At each end of a motor's rotor a ring has to clamp the laminated core and offer metal that can be cut away for balancing; that makes 20,000 rings a year. It presses on a 16.03 mm shaft seat. Taking the core's end face as datum, the core is 24 mm across and has four pegs 1.2 mm wide on a 20 mm circle, which stand 0.25 mm out. Magnets surround the core to 28.8 mm and must not be short-circuited magnetically. At the front end there is 3 mm between the core and the shaft's shoulder. The finished rotor, 29.2 mm across, passes through a 30 mm bore in assembly and turns at 3000 rpm.

Brass C360 is not magnetic, so it leaves the magnets' flux alone, and it is dense: each ring weighs about 9 g, which gives useful corrections from small cuts. It also turns freely from bar.

The ring is 27 mm across and 3 mm thick. That overlaps the magnets' ends, so they cannot creep out, yet stays inside the rotor's own diameter when it passes through the 30 mm bore. The 16 mm bore is 0.03 mm tight on the shaft.

The face toward the core has a recess 22 mm across and 0.4 mm deep. It clears the 0.25 mm pegs, which reach a diameter of 21.2 mm, and lets the ring press on the core's rim. Chamfers of 0.3 mm at the bore lead it onto the shaft.

The part in FreeCAD (millimetres):

```python
"""Balance ring. z = 0 is the face away from the core, whose end face lies at z = 3; the recess in that side clears the core's pegs."""

import FreeCAD as App
import Part
from FreeCAD import Vector

LEAD_IN = 0.3
RING_D, RING_BORE, RING_T, RING_RECESS_D, RING_RECESS = 27, 16, 3, 22, 0.4


def half_section(points):
    """A closed figure in the XZ plane."""
    corners = [Vector(x, 0, z) for x, z in points]
    return Part.Face(Part.makePolygon(corners + corners[:1]))


RING_INSIDE = [(RING_RECESS_D / 2 + RING_RECESS, RING_T), (RING_RECESS_D / 2, RING_T - RING_RECESS),
               (RING_BORE / 2 + LEAD_IN, RING_T - RING_RECESS), (RING_BORE / 2, RING_T - RING_RECESS - LEAD_IN),
               (RING_BORE / 2, LEAD_IN), (RING_BORE / 2 + LEAD_IN, 0)]
RING_OUTSIDE = [(RING_D / 2 - LEAD_IN, 0), (RING_D / 2, LEAD_IN),
                (RING_D / 2, RING_T - LEAD_IN), (RING_D / 2 - LEAD_IN, RING_T)]

balance = half_section(RING_INSIDE + RING_OUTSIDE).revolve(Vector(0, 0, 0), Vector(0, 0, 1), 360)

result = balance
Part.show(result)
```
